Below the lidar of a cleaning robot, a small housing encloses a warning lamp and fills the corner between the lidar's collar and the leaning front panel. Heights are from the floor and x runs rearward. The collar's underside is at z 685, and its front edge is an arc of 62 mm radius with its nose at x -259. Two 3.5 x 16 mm screws come forward through the panel at y ±43, z 629; their heads bear at x -204 and the panel's seats end at x -211. The lamp board, 54 x 15 mm, stands at x -224, z 613. Its light leaves through an amber arc 6 mm wide, of 26 mm mean radius, spanning 164 degrees below a centre at z 627. The bumper's shoulder is at x -268 and must touch a wall first. We need 2,000 a year.

The housing only has to look clean, hold the lens and survive a bump, so it is a shell moulded in gloss black PC-ABS and drawn forward, 2.5 mm thick at the nose, about 3 mm at the underside and up to 3.1 mm at the sides. Its plan repeats the collar's 62 mm nose, and at x -259 it stays 9 mm behind the bumper. The underside climbs from the panel towards the nose.

The top stops at z 684.5. That 0.5 mm seam under the collar also hides what is left of the gate. The back edge follows the panel with 0.3 mm to spare, and the flared sides end in blunt lands because a feather edge would not fill or last.

Two posts meet the panel's seats; of each 16 mm screw, 7 mm lie in the seat and 9 mm in the post. The slot for the arc is 6.2 mm wide and cut along the pull. A small relief behind the skin clears the lens's own gate mark.

CAD program (CadQuery, mm):

```python
"""Pod."""

import math
from itertools import accumulate
import cadquery as cq

SEAM = 0.5  # each cover stands back this far from a seam
DRAFT = 1
WAIST_Z, RIM_Z = 225, 688  # widest line and rim of the covers
WAIST_PLAN = [(-265, 0), (-257, 105), (-242, 170), (-212, 219), (-162, 246), (-90, 254), (10, 254), (105, 246), (182, 232), (234, 201), (259, 135), (269, 0)]
RIM_PLAN = [(-202, 0), (-196, 101), (-183, 154), (-157, 193), (-119, 213), (-62, 220), (10, 220), (100, 214), (172, 204), (216, 178), (237, 118), (244, 0)]
BOSS_D = 7
PILOT_D = 2.8
POD_ROWS = [(-192, 82, 556, 52), (-208, 61, 572, 46), (-241, 43, 584, 38), (-249, 36, 591, 34), (-262, 33, 594, 31)]  # x, half width, foot, corner radius
POD_NOSE_X, POD_NOSE_R, POD_TOP, POD_WALL = -259, 62, 685, 2.5
POD_SCREW_Y = 43
POD_SCREW_Z = 629
POD_LAND = [(61, 636), (70.8, 686)]
ARC_Z, ARC_R, ARC_W, ARC_ANGLE = 627, 26, 6, 164
ARC_RELIEF = (4, 1.3)  # diameter, and the skin left before it
SIDES = (-1, 1)
X, Y = cq.Vector(1, 0, 0), cq.Vector(0, 1, 0)


def block(x0, x1, y0, y1, z0, z1):
    return cq.Workplane("XY").box(x1 - x0, y1 - y0, z1 - z0, centered=False).translate((x0, y0, z0))


def peg(start, way, d, length, taper):
    """A cone that widens by taper degrees a side."""
    end_r = d / 2 + length * math.tan(math.radians(taper))
    return cq.Workplane(obj=cq.Solid.makeCone(d / 2, end_r, length, cq.Vector(*start), way))


def inset(plan, by):
    """A half plan moved inward."""
    padded = [(plan[1][0], -plan[1][1]), *plan, (plan[-2][0], -plan[-2][1])]
    moved = []
    for p, q, r in zip(padded, padded[1:], padded[2:]):
        before, here, after = (cq.Vector(c[0], c[1], 0) for c in (p, q, r))
        a, b = here - before, after - here
        way = (a.normalized() * b.Length + b.normalized() * a.Length).normalized()
        moved.append((q[0] + by * way.y, q[1] - by * way.x))
    return moved


def half_ring(points, pattern, side=1):
    """A smooth curve through the points; curves with one pattern loft point to point."""
    steps = [0.0, *accumulate(math.dist(a, b) for a, b in zip(pattern, pattern[1:]))]
    return cq.Edge.makeSpline(
        [cq.Vector(x, side * y, z) for x, y, z in points],
        tangents=[Y * side, Y * -side],
        parameters=steps,
        scale=False,
    )


def ring(points, pattern):
    return cq.Wire.assembleEdges([half_ring(points, pattern, s) for s in SIDES])


def cover_plan(z, by=0):
    """The covers' half plan at height z, by inside their outer face."""
    share = (z - WAIST_Z) / (RIM_Z - WAIST_Z)
    plan = [(a[0] + share * (b[0] - a[0]), a[1] + share * (b[1] - a[1])) for a, b in zip(WAIST_PLAN, RIM_PLAN)]
    return [(x, y, z) for x, y in inset(plan, by)]


def cover_body(by=0):
    """All that lies within the covers above their waist, by inside their outer face."""
    rings = [ring(cover_plan(z, by), WAIST_PLAN) for z in (WAIST_Z, RIM_Z + 8 + by / 2)]
    return cq.Workplane(obj=cq.Solid.makeLoft(rings, True))


def pilot(mouth, way, depth, d=PILOT_D):
    """The cored hole for a thread-forming screw."""
    return peg(mouth, way, d + 0.1, depth, -0.5)


def pod_nose(by):
    """The plan of all that lies behind the pod's round nose."""
    return (
        cq.Workplane("XY", origin=(POD_NOSE_X + POD_NOSE_R, 0, 500))
        .circle(POD_NOSE_R - by)
        .extrude(220)
        .union(block(-228, -150, -100, 100, 500, 720))
    )


def pod_row(x, w, foot, r, top):
    """One section of the pod, with its lower corners rounded."""
    return (
        cq.Workplane("YZ", origin=(x, 0, 0))
        .moveTo(-w, top)
        .lineTo(-w, foot + r)
        .tangentArcPoint((-w + r, foot), relative=False)
        .lineTo(w - r, foot)
        .tangentArcPoint((w, foot + r), relative=False)
        .lineTo(w, top)
        .close()
        .val()
    )


def pod_body(by):
    rows = [pod_row(x + by / 2, w - 1.15 * by, foot + 1.1 * by, r - by, 700 + by) for x, w, foot, r in POD_ROWS]
    return cq.Workplane(obj=cq.Solid.makeLoft(rows, True)).intersect(pod_nose(by))


def arc_band(width, x0, x1):
    """The pod's light arc, seen from the front, extruded from x0 to x1."""
    turn = math.radians(ARC_ANGLE / 2)
    inner, outer = ARC_R - width / 2, ARC_R + width / 2

    def at(r, a):
        return r * math.sin(a), -r * math.cos(a)

    def tip(s):
        u, v = at(ARC_R, s * turn)
        return u + s * math.cos(turn) * width / 2, v + math.sin(turn) * width / 2

    return (
        cq.Workplane("YZ", origin=(x0, 0, ARC_Z))
        .moveTo(*at(outer, -turn))
        .threePointArc(at(outer, 0), at(outer, turn))
        .threePointArc(tip(1), at(inner, turn))
        .threePointArc(at(inner, 0), at(inner, -turn))
        .threePointArc(tip(-1), at(outer, -turn))
        .close()
        .extrude(x1 - x0)
    )


def make_pod():
    (y0, z0), (y1, z1) = POD_LAND
    pod = pod_body(0).cut(pod_body(POD_WALL))
    pod = pod.cut(block(-300, 0, -100, 100, POD_TOP - SEAM, 720))  # the gate's vestige lies in this seam
    pod = pod.cut(cover_body(-0.3))
    for s in SIDES:
        land = (
            cq.Workplane("YZ", origin=(-230, 0, 0))
            .polyline([(s * y0, z0), (s * y1, z1), (s * 100, z1), (s * 100, z0 - 10), (s * (y0 + 0.2), z0 - 10)])
            .close()
            .extrude(50)
        )
        pod = pod.cut(land)
    for s in SIDES:
        mouth = (-211, s * POD_SCREW_Y, POD_SCREW_Z)
        pod = pod.union(peg(mouth, X * -1, BOSS_D - 0.8, 40, 0.5).intersect(pod_body(1.2)))
        pod = pod.cut(pilot(mouth, X * -1, 40).intersect(pod_body(POD_WALL - 0.3)))
    pod = pod.cut(arc_band(ARC_W + 0.2, -270, -240))
    # room for the vestige of the arc's gate
    relief = (POD_NOSE_X + ARC_RELIEF[1], 0, ARC_Z - ARC_R - ARC_W / 2 + 1)
    return pod.cut(peg(relief, X, ARC_RELIEF[0], POD_WALL, DRAFT))


result = make_pod()
```
